Please design the disc that brakes the thread in a bobbin winder. Two identical discs sit face to face on an upright 5 mm stud and squeeze the thread, so we need 40,000 a year.

Heights are from the guide plate's flat top. The thread passes about 3 mm from the stud's axis, level with eyes 2.8 mm up. The lower disc stands on the plate, over a stud collar 9 mm across and 1.5 mm high. The plate's ends bend up from 11.8 mm off the axis, and the knob comes down to 7.7 mm.

A spring cup with a flat bottom 11.9 mm across presses the upper disc with 0.5 to 5.5 N. Full spring must give 1.5 N of tension, at an assumed friction of 0.2. Thread is 0.2 to 0.3 mm thick, runs at up to 6.3 m/s and is slipped in sideways by hand. Expect lint and no oil.

Both discs can share one shape if its dish also sets the thread's height. The rim rises 2.2 mm, which with 0.6 mm of sheet puts the squeezing face 2.8 mm above the plate, level with the eyes. The centre then clears the stud's collar by 0.7 mm.

The flat centre is 12.4 mm across, enough to seat the cup. The upper disc tilts over the thread onto the flat's far edge, 6.2 mm from the axis. The thread therefore carries about 5.5 × 6.2 / 9.2 = 3.7 N, and two faces give 2 × 0.2 × 3.7 = 1.5 N. A 5.3 mm hole leaves play for that tilt.

Face to face, the rims stand 4.4 mm apart and lead the thread in. It leaves the flat over a 2.3 mm radius, not an edge. The stud hole's edge lies within 0.2 mm of the thread and could fray it if left square, so it is rounded by 0.2 mm on the squeezing face. At 23 mm across, the disc stays inside the plate's bends.

DC01 is soft enough to blank and dish. Case-hardening then resists the running thread, and polishing and chrome give it a smooth face.

CAD program (CadQuery, mm):

```python
"""Tension disc, drawn as the upper one: z = 0 is its squeezing face, 2.8 mm above the guide plate's flat top.

The lower disc is the same part turned over.
"""

import math

import cadquery as cq

STUD_HOLE = 5.3
HOLE_EDGE_R = 0.2  # on the squeezing face, where the thread runs close by
DISC_T, DISC_BEND = 0.6, 2
DISC_LINE = [(0, 0), (6.8, 0), (10, 2.2), (11.5, 2.2)]


def pressing(line, bend, thickness):
    """A round pressing of even thickness, from the (r, z) line of its underside."""
    (r0, z0), (r1, z1), (r2, z2), (r3, z3) = line
    slope = math.atan2(z2 - z1, r2 - r1)
    c, s = math.cos(slope), math.sin(slope)
    half = thickness / 2
    dr, dz = half * s, half * c

    # Ends of the sloping part, at mid-thickness; the bends have their radius there
    t = bend * math.tan(slope / 2)
    ra, za = r1 + t * c, z1 + t * s + half
    rb, zb = r2 - t * c, z2 - t * s + half

    return (
        cq.Workplane("XZ")
        # underside
        .moveTo(r0, z0)
        .lineTo(r1 - t, z1)
        .tangentArcPoint((ra + dr, za - dz), relative=False)
        .lineTo(rb + dr, zb - dz)
        .tangentArcPoint((r2 + t, z2), relative=False)
        .lineTo(r3, z3)
        # rim and top side
        .lineTo(r3, z3 + thickness)
        .lineTo(r2 + t, z2 + thickness)
        .tangentArcPoint((rb - dr, zb + dz), relative=False)
        .lineTo(ra - dr, za + dz)
        .tangentArcPoint((r1 - t, z1 + thickness), relative=False)
        .lineTo(r0, z0 + thickness)
        .close()
        .revolve(360, (0, 0, 0), (0, 1, 0))
    )


result = (
    pressing(DISC_LINE, DISC_BEND, DISC_T)
    .faces("<Z")
    .workplane(origin=(0, 0, 0))
    .hole(STUD_HOLE)
    # the hole's edge is the smaller circle of the squeezing face
    .faces("<Z")
    .edges(cq.selectors.RadiusNthSelector(0))
    .fillet(HOLE_EDGE_R)
)
```
